A palletizing robot's elbow carries a levelling lever beside its fork, and this piece holds the elbow shaft and that lever. Taking the face that bears on the cheek's shim as datum: inward lie a cheek bore of 85 mm, an 85 mm lip seal 58 to 70 mm deep, a bearing ring of 70 mm bore to be pressed at 71, and a 70 mm shaft that ends 7 mm deep, with three M10 threads on a circle of 40 and a central grease bore. The cheek has eight M10 threads on a circle of 122. Outward, the lever turns on two 70 mm taper roller bearings, which lie from 36 to 61 and from 71 to 96 mm; an 85 mm seal runs just inside them. A plate with a grease nipple clamps them from the end, over a 1 mm shim. The lever loads them with some 65 kN. We build 100 a year, for dusty halls.

Both ends of this piece run in seals, and the outer one carries bearings, so it is turned from a 42CrMo4 billet, with spigot and socket cut in one chucking.

The bearings' bore fixes the journal at 70 mm. The load acts at its middle, 30 mm from the shoulder: 65 × 30 = 1.95 kN m, or about 61 MPa with the drillings taken off. The journal ends at 95 mm, 1 mm short of the bearings, so the plate reaches their inner rings and the shim fills the gap.

Three 11 mm holes run the whole length. Long screws pass from the plate through the cap into the shaft, and so clamp bearings, cap and shaft together. A fourth hole on the axis brings grease from the plate's nipple to the shaft, and a 4 mm cross hole at 66 mm feeds the gap between the lever's bearings.

A flange of 148 x 16 mm takes the cheek's eight screws, with sunk heads. Two M8 threads jack it off. The seals' journals start with long cones, so that no lip is cut in assembly.

The part in build123d (millimetres):

```python
"""Rocker cap."""

import math
from collections import namedtuple
from build123d import *

def polar(radius, angle, about=(0, 0)):
    return about[0] + radius * math.cos(math.radians(angle)), about[1] + radius * math.sin(math.radians(angle))


def bolt_circle(diameter, count, start=0, about=(0, 0)):
    return [polar(diameter / 2, start + 360 * k / count, about) for k in range(count)]


LINK_Y = 202
PITCH = {4: 0.7, 5: 0.8, 6: 1, 8: 1.25, 10: 1.5, 12: 1.75, 16: 2, 20: 2.5}
TAP_DRILL = {4: 3.3, 5: 4.2, 6: 5, 8: 6.8, 10: 8.5, 12: 10.2, 16: 14, 20: 17.5}
CLEARANCE = {4: 4.5, 5: 5.5, 6: 6.6, 8: 9, 10: 11, 16: 17.5}
COUNTERBORE = {8: (14, 8), 10: (17.5, 10.5), 16: (26, 16)}
DRILL_POINT = 0.3  # height of a 118 degree point, in diameters
SLIP = 0.03
EDGE = 1  # lead-in chamfers
SEAL_LEAD = (1.5, 4)  # a cone, so deep and long, leads a journal in against a seal's lip
SHIM = 1  # sets a pair of taper roller bearings, or fills a gap: a pack of leaves, picked to suit and drawn as one sheet
FORK_FACE = 135
HUB_SEAT = 40
PIVOT_BEARING = (70, 110, 25)
PIVOT_SEAL = (85, 110, 12)
CAP_D = 148
CAP_T = 16
CAP_PCD = 122
CAP_JACKS = 157.5
SHAFT_HALF = 129
SHAFT_PCD = 40
GREASE_HOLE = 4
GREASE_ANGLE = 270
ROCKER_SEAT = 5
EYE_BEARING = (40, 62, 22, 40)  # spherical plain bearing with a wide inner ring: bore, outside, widths
Holes = namedtuple("Holes", "face spots d depth tap thread sink reamed fine", defaults=(0, 0, None, False, 0))


def facing(origin, normal, x_dir=None):
    return Plane(origin, x_dir or ((0, 1, 0) if abs(normal[0]) > 0.99 else (1, 0, 0)), normal)


def level(z, up=1):
    """The face at height z that looks up or down; its spots are given as seen from above."""
    return Plane((0, 0, z), (1, 0, 0), (0, 0, up))


def tapped(face, spots, size, thread, depth=None):
    return Holes(face, spots, TAP_DRILL[size], depth or thread + 3 * PITCH[size], size, thread)


def tapped_through(face, spots, size, wall):
    return tapped(face, spots, size, wall + 2 * PITCH[size], wall + 4 * PITCH[size])


def radial(r, angle, z=0):
    """The face that looks away from the z axis; spots are (up, round)."""
    return facing((*polar(r, angle), z), (*polar(1, angle), 0), (0, 0, 1))


def clear(face, spots, size, wall, sink=None):
    return Holes(face, spots, CLEARANCE[size], wall + 1, sink=sink)


def mouths(holes):
    """Where each hole of a set starts, with z pointing out of the metal."""
    hand = -1 if holes.face.z_dir.Z < -0.99 else 1
    return [holes.face.location * Pos(x, hand * y) for x, y in holes.spots]


def revolved(section):
    """A solid of revolution about z, from its half section (radius, z)."""
    return Solid.revolve(Face(Wire.make_polygon([(r, 0, z) for r, z in section])), 360, Axis.Z)


def drill_size(holes):
    return round(holes.d - (0.3 if holes.d <= 13 else 0.5), 1) if holes.reamed else holes.d


def drill(*sets):
    """Cuts sets of holes, each with its counterbore, thread and drill point, from the part in hand."""
    for h in sets:
        wall = [(h.d / 2, 1)]
        if h.tap:
            wall = [(h.tap / 2, 1), (h.tap / 2, -h.thread), (h.d / 2, -h.thread)]
        if h.sink:
            wall = [(h.sink[0] / 2, 1), (h.sink[0] / 2, -h.sink[1]), (h.d / 2, -h.sink[1])]
        floor = [(d / 2, -h.depth) for d in sorted({h.d, drill_size(h)}, reverse=True)]
        with Locations(*mouths(h)):
            add(revolved([(0, 1), *wall, *floor, (0, -h.depth - DRILL_POINT * drill_size(h))]), mode=Mode.SUBTRACT)


def stepped(z, *steps, inside=False, edge=EDGE):
    """One side of a turned section, rising from z through (diameter, end) steps, with its outer corners chamfered."""
    way, side = -1 if inside else 1, []
    for k, (d, end) in enumerate(steps):
        r = d / 2
        drops = [way * (r - steps[i][0] / 2) if 0 <= i < len(steps) else edge * 3 for i in (k - 1, k + 1)]
        low, high = (min(edge, drop / 2, (end - z) / 3) if drop > 0.4 else 0 for drop in drops)
        side += [(r - way * low, z), (r, z + low)] if low else [(r, z)]
        side += [(r, end - high), (r - way * high, end)] if high else [(r, end)]
        z = end
    return side


def led_in(side, d, z):
    """A side with a long cone in place of the chamfer at z on its diameter d."""
    deep, long = SEAL_LEAD
    moved = lambda r, at: (d / 2 - deep, z) if at == z else (r, z + math.copysign(long, at - z))
    return [moved(r, at) if abs(at - z) <= EDGE and abs(r - d / 2) < deep else (r, at) for r, at in side]


def turn(outside, inside=None):
    """Revolves the section between two sides into the part in hand."""
    inside = inside or [(0, outside[0][1]), (0, outside[-1][1])]
    add(revolved([*outside, *inside[::-1]]))


SHAFT_SPOTS = bolt_circle(SHAFT_PCD, 3, 90)


def cross_holes(*zs):
    return Holes(radial(PIVOT_BEARING[0] / 2, GREASE_ANGLE), [(z, 0) for z in zs], GREASE_HOLE, PIVOT_BEARING[0] / 2 - GREASE_HOLE)


CAP_FACE = FORK_FACE + SHIM
CAP_FOOT, CAP_FLOOR = HUB_SEAT + PIVOT_BEARING[2] - CAP_FACE, SHAFT_HALF - CAP_FACE
JOURNAL_SHOULDER = LINK_Y - ROCKER_SEAT - PIVOT_BEARING[2] - CAP_FACE
JOURNAL_L = 2 * (ROCKER_SEAT + PIVOT_BEARING[2])
JOURNAL_END = JOURNAL_SHOULDER + JOURNAL_L - SHIM


def cap_sides(*steps, cone=()):
    outside = stepped(CAP_FOOT, (PIVOT_SEAL[0] - SLIP, 0), (CAP_D, CAP_T), *steps)
    for z in (CAP_FOOT, JOURNAL_SHOULDER):
        outside = led_in(outside, PIVOT_SEAL[0], z)
    if cone:
        outside = [p for p in outside if p[1] < CAP_T or p[0] > CAP_D / 2 - 5] + list(cone) + [p for p in outside if p[0] <= EYE_BEARING[0] / 2]
    return outside, [(PIVOT_BEARING[0] / 2 + EDGE, CAP_FOOT), (PIVOT_BEARING[0] / 2, CAP_FOOT + EDGE), (PIVOT_BEARING[0] / 2, CAP_FLOOR), (0, CAP_FLOOR), (0, outside[-1][1])]


ROCKER_CAP = cap_sides((PIVOT_SEAL[0] - SLIP, JOURNAL_SHOULDER), (PIVOT_BEARING[0] - SLIP, JOURNAL_END))


def cap_screws():
    return clear(level(CAP_T), bolt_circle(CAP_PCD, 8), 10, CAP_T, COUNTERBORE[10])


def cap_jacks():
    return tapped_through(level(CAP_T), bolt_circle(CAP_PCD, 2, CAP_JACKS), 8, CAP_T)


def rocker_cap_holes():
    through = lambda spots: clear(level(JOURNAL_END), spots, 10, JOURNAL_END - CAP_FLOOR)
    return {"cheek": cap_screws(), "jacks": cap_jacks(), "shaft": through(SHAFT_SPOTS), "grease": through([(0, 0)]), "bearings": cross_holes(LINK_Y - CAP_FACE)}


sides = ROCKER_CAP
holes = rocker_cap_holes()

with BuildPart() as piece:
    turn(*sides)
    drill(*(holes or {}).values())

result = piece.part
```
